This tube is the upper cylinder of a cryogenic cold head. It joins a flange at room temperature to a copper station at 80 K, with helium inside and vacuum outside. Heights count from its lower end.
- The copper station has a socket 85.6 mm across and 20 mm deep.
- The steel flange has an equal socket, 16 mm deep. The two socket shoulders are 160 mm apart.
- Both joints are vacuum brazed and must be helium tight.
- A displacer of 81.5 mm moves inside. Its PTFE seal needs a smooth 82 mm bore and travels between heights of 118 and 148 mm.
- Pressure is 25 bar, with no yield at 37.5 bar.
- Heat conducted to the station: at most 8 W.
- 300 a year.

Strength wants a thick wall and heat leak a thin one. I take 304L, which brazes well and conducts poorly, with a 1 mm wall over the middle 108 mm. At 37.5 bar the hoop stress is 3.75 × 41.5 / 1 = 156 MPa, under the 170 MPa yield of annealed 304L. The heat leak is at most 2.7 W/mm × 261 mm² / 108 mm = 6.5 W.

The ends are 85.5 mm across, which leaves 0.05 mm all round for the braze. Their 1.75 mm wall keeps them round in the chuck and in the socket. Short tapers lead down to the 84 mm waist, and 0.4 mm chamfers help the ends in.

The piece is turned and bored from seamless tube in soft jaws. The 82 mm bore is honed after brazing, as the furnace may move it slightly.

The part in build123d (millimetres):

```python
"""First tube."""

from build123d import *

FLANGE_Z, STATION_Z = 364.2, 204.2
BORE_1 = 82
TUBE_1_D = 84
TUBE_1_END = 85.5
FLANGE_SEAT = 36
SEAT_1 = 36
TUBE_1_L = FLANGE_Z + FLANGE_SEAT - STATION_Z - SEAT_1
TUBE_1_WAIST = [(TUBE_1_END, 30), (TUBE_1_D, 32), (TUBE_1_D, TUBE_1_L - 20), (TUBE_1_END, TUBE_1_L - 18)]
TUBE_1 = [(BORE_1, 0), (TUBE_1_END, 0, 0.4), *TUBE_1_WAIST, (TUBE_1_END, TUBE_1_L, 0.4), (BORE_1, TUBE_1_L)]


def chamfered(outline):
    """The corners of a half section as (radius, z), with its chamfers cut."""
    points, corners = [Vector(p[0] / 2, p[1]) for p in outline], []
    for k, p in enumerate(points):
        sides = (points[k - 1], points[(k + 1) % len(points)])
        corners += [p + (q - p).normalized() * outline[k][2] for q in sides] if len(outline[k]) > 2 else [p]
    return [(p.X, p.Y) for p in corners]


def turned(outline, mode=Mode.ADD):
    revolve(Face(Wire.make_polygon([(r, 0, z) for r, z in chamfered(outline)])), Axis.Z, mode=mode)


outline = TUBE_1

with BuildPart() as piece:
    turned(outline)

result = piece.part
```
